The drives of a cleanroom robot stand in a round can whose wall is in three parts, and the right-hand third, centred 30 degrees behind the robot's right, must come off for service. From the underside of the can's base, on the robot's axis, the base is 267 mm across and 15 mm high, a skirt of the same diameter begins 558 mm up but ends 15 degrees behind the part's middle, and a cover begins at 571 mm; base and skirt have M4 threads 50 degrees before and 5 degrees behind that middle, at 10 and 564 mm. The part leaves to the right, between drawer slides that end 73 mm before the axis and a crossbar 150 mm behind it, then through a cabinet opening 574 mm high, in which cables take up the lowest 12 mm and the topmost 17 mm; it carries only itself, keeps the fan's air inside, and is needed 20 times a year.

The way out sets the size. Two half shells would be 270 mm across, too wide for the 223 mm between slides and crossbar. A third passes: it spans 119 degrees, which leaves a seam of about 2 mm to its neighbours.

It is 565 mm high and starts 5 mm above the base's underside. That covers 10 mm of the base and 12 mm of the skirt, stays 1 mm below the cover, and is 9 mm less than the cabinet's opening. The cables leave only 545 mm of that, though, so the part can't go out upright. It is drawn 170 mm to the right, leant 45 degrees with its top towards the robot, and brought out foot first. As it is 134 mm deep from left to right, it then takes up (565 + 134) x sin 45° = 494 mm.

I have it laser-cut from 5052 sheet, 1.5 mm thick, rolled to fit the 267 mm base, and anodised. The curve stiffens the sheet, and no tool of its own is needed for 20 a year. It weighs about 0.6 kg, easy to hold with one hand while the screws go in.

Four 4.5 mm holes take M4 screws. The rear pair lies only 5 degrees behind the middle, because the skirt ends soon after; the edge beyond is held by the sheet's own stiffness.

The part in build123d (millimetres):

```python
"""Right shell."""

import math
from build123d import *

PROFILE = 40
FRAME_LOW = 90
SILL_Z = FRAME_LOW + PROFILE
ROBOT_PLATE_T = 12
ROBOT_BASE_T = 15
ROBOT_Z = SILL_Z + ROBOT_PLATE_T
BASE_TOP = ROBOT_Z + ROBOT_BASE_T
CAN_D, SHELL_T, SHELL_ARC, SHELL_GAP = 267, 1.5, 119, 5
FLANGE_Z = 745
SKIRT_H = 45
SHELL_LAP = 12
STAY_W, STAY_T = 40, 10
TURN_ANGLE = -138
REACH_ANGLE = -78
CHAIN_ANGLE = 155
CHAIN_R = 96
CHAIN_H = 19
CHAIN_BEND = 38
SOCKET_LEVELS = (200, 620)
CLEAR = {2: 2.4, 2.5: 2.9, 3: 3.4, 4: 4.5, 5: 5.5, 6: 6.6, 8: 9}
HIGH = (Align.CENTER, Align.CENTER, Align.MAX)
UP = (0, 0, 1)
RIGHT = (1, 0, 0)
BACK = (0, 1, 0)
CUT, BOTH = Mode.SUBTRACT, (-1, 1)


def on(x, y, z, out=UP, along=None):
    """A place on a face: its z points out of the face."""
    return Location(Plane((x, y, z), x_dir=along or (BACK if out[0] else RIGHT), z_dir=out))


def each(frames, places):
    """Every place in every frame."""
    frames, places = ([v] if isinstance(v, Location) else v for v in (frames, places))
    return [frame * place for frame in frames for place in places]


def lifted(places, by):
    return each(places, Pos(0, 0, by))


def disc(d, z0, z1, mode=Mode.ADD):
    with Locations((0, 0, (z0 + z1) / 2)):
        Cylinder(d / 2, abs(z1 - z0), mode=mode)


def drill(places, d, depth):
    with Locations(places):
        Cylinder(d / 2, depth, align=HIGH, mode=CUT)


CHAIN = Rot(0, 0, CHAIN_ANGLE) * Pos(CHAIN_R, 0)
CHAIN_OUT = CHAIN_BEND + CHAIN_H / 2
STAYS = [CHAIN * Pos(0, -CHAIN_OUT - STAY_T / 2), Rot(0, 0, (TURN_ANGLE + REACH_ANGLE) / 2 + 90) * Pos(0, -125)]
SHELL_ANGLES = {"Front": (270, (-50, 50)), "Left": (150, (-5, 50)), "Right": (30, (-50, 5))}  # each shell's middle, and its screws from there
SHELLS = {name: Rot(0, 0, middle) for name, (middle, _) in SHELL_ANGLES.items()}
SHELL_HOLES = {name: [Rot(0, 0, a) * on(CAN_D / 2, 0, 0, RIGHT) for a in angles] for name, (_, angles) in SHELL_ANGLES.items()}
SHELL_LEVELS = (BASE_TOP - 5, FLANGE_Z - SKIRT_H + SHELL_LAP / 2)
SOCKET_PLATES = [Pos(STAY_W / 2 - 2, STAY_T / 2, z - BASE_TOP) for z in SOCKET_LEVELS]  # on the first stay: lift, arm
ROBOT_SOCKETS, ROBOT_PORTS = [on(0, 22, s * 17, RIGHT) for s in BOTH], [on(0, 22 + s * 9, 46, RIGHT) for s in BOTH]
SHELL_H = FLANGE_Z - SKIRT_H + SHELL_LAP - ROBOT_Z - SHELL_GAP


def on_shell(places):
    """Where the axes of the sockets pass the left shell, facing outward."""
    found = []
    for place in each(SHELLS["Left"].inverse() * STAYS[0] * Pos(0, 0, ROBOT_BASE_T), places):
        (x, y, z), out = place.position, Plane(place).z_dir
        angle = math.atan2(out.Y, out.X) + math.asin((out.X * y - out.Y * x) / (CAN_D / 2))
        found.append(Rot(0, 0, math.degrees(angle)) * on(CAN_D / 2, 0, z, RIGHT))
    return found


SHELL_CUTS = {name: {CLEAR[4]: each([Pos(0, 0, z - ROBOT_Z) for z in SHELL_LEVELS], holes)} for name, holes in SHELL_HOLES.items()}  # places by diameter
SHELL_CUTS["Left"] |= {31: on_shell(each(SOCKET_PLATES, ROBOT_SOCKETS)), 12: on_shell(each(SOCKET_PLATES[1], ROBOT_PORTS))}
holes = SHELL_CUTS["Right"]
foot = SHELL_GAP
height = SHELL_H

with BuildPart() as shell:
    with Locations((0, 0, foot)):
        Cylinder(CAN_D / 2 + SHELL_T, height, SHELL_ARC, rotation=(0, 0, -SHELL_ARC / 2), align=(None, None, Align.MIN))
    disc(CAN_D, foot, foot + height, CUT)
    for d, places in holes.items():
        drill(lifted(places, 2 * SHELL_T), d, 4 * SHELL_T)

result = shell.part
```
